A threaded collar locks each folding arm of a cargo drone. This part must keep the collar from unwinding through vibration, yet click over as it is tightened.

Measured from the axis of an M5 cap screw that holds it (head 8.5 mm):
- It lies on a flat bed in a channel 12.2 mm wide, from 12 mm behind the screw to 18 mm ahead.
- The collar's end face is 34 mm ahead. Its rim lies 4.7 to 7.5 mm above the bed.
- Rim slots are 4 mm deep along the collar and 15° apart. Each has a square flank 2.1 mm from the centre line, and a 45° ramp on the other side.
- A bare thumb frees it, with less than 15 N, and it returns by itself.

Outdoors, in rain. 400 a year.

One leaf can be pawl, spring and thumb tab at once, so nothing needs a pivot. I laser it from 0.6 mm stainless spring strip and bend it twice, at 3 mm inside radius.

The root is 12 mm wide, and the channel's walls keep it straight under the screw. From there the leaf climbs at 10 degrees and reaches the rim 4.9 mm above the bed, just over its lower edge. It enters the slot by 1.5 mm. The tip is 4 mm wide, which leaves 0.1 mm to the square flank; its other edge rides up the ramp during tightening.

Beyond that a 9 mm tab turns up at 45 degrees, out through the slot to the thumb. The tip must rise 2.6 mm to clear the rim. For a leaf 28 mm long and 8 mm wide on average, that takes about 10 N and bends the root to some 380 MPa, which spring temper bears.

The bare thumb presses just on the tab's end, where two square, laser-cut corners could cut it. So I round these corners to 1 mm, and have the flat blank tumbled until no edge has a burr, before it is bent.

CAD program (build123d, mm):

```python
"""Collar pawl. Clicks over the collar's ratchet as it is tightened; a thumb lifts it by its tab to undo the collar."""

import math
from build123d import *

HINGE_R = 395
CLEAR = {3: 3.4, 4: 4.5, 5: 5.5, 6: 6.6, 8: 9}  # ISO 273, medium
CROSS_BOLT_R = 325
COLLAR_X = -36
PAWL_T = 0.6
PAWL_BEND = 3
PAWL_W = 12
PAWL_TIP_W = 4
PAWL_ROOT = 6
PAWL_LEAN = 10
PAWL_BITE = 1.5
PAWL_TAB = 9
PAWL_CORNER = 1  # at the tab's end, where a bare thumb presses; the flat blank is also tumbled free of burr
CROSS_X = CROSS_BOLT_R - HINGE_R


def polar(r, angle):
    return r * math.cos(math.radians(angle)), r * math.sin(math.radians(angle))


def leaf_side(underside, thickness, radius):
    """A leaf spring in x and z, from the corners of its underside; every bend turns upward."""
    with BuildSketch() as side:
        with BuildLine():
            FilletPolyline(*underside, radius=radius + thickness)
            offset(amount=thickness, side=Side.LEFT)
        make_face()
    return side.sketch


PAWL_REACH, PAWL_SLOPE = COLLAR_X - CROSS_X, math.tan(math.radians(PAWL_LEAN))
PAWL_KNEE = (PAWL_REACH + PAWL_BITE, (PAWL_REACH + PAWL_BITE - PAWL_ROOT) * PAWL_SLOPE)
PAWL = [(-PAWL_W / 2, 0), (PAWL_ROOT, 0), PAWL_KNEE, tuple(a + b for a, b in zip(PAWL_KNEE, polar(PAWL_TAB, 45)))]
PAWL_EDGE = [(-PAWL_W / 2, PAWL_W / 2), (PAWL_ROOT + 2, PAWL_W / 2), (PAWL_REACH - 2, PAWL_TIP_W / 2), (PAWL[-1][0], PAWL_TIP_W / 2)]

side = leaf_side(PAWL, PAWL_T, PAWL_BEND)
with BuildPart() as pawl:
    extrude(Plane.XZ * side, PAWL_W / 2, both=True)
    with BuildSketch():
        Polygon(*[(x, -y) for x, y in PAWL_EDGE], *PAWL_EDGE[::-1], align=None)
        Circle(CLEAR[5] / 2, mode=Mode.SUBTRACT)
    extrude(amount=2 * PAWL_TAB, mode=Mode.INTERSECT)
    fillet(pawl.faces().sort_by(Axis.X)[-1].edges().group_by(SortBy.LENGTH)[0], PAWL_CORNER)

result = pawl.part
```
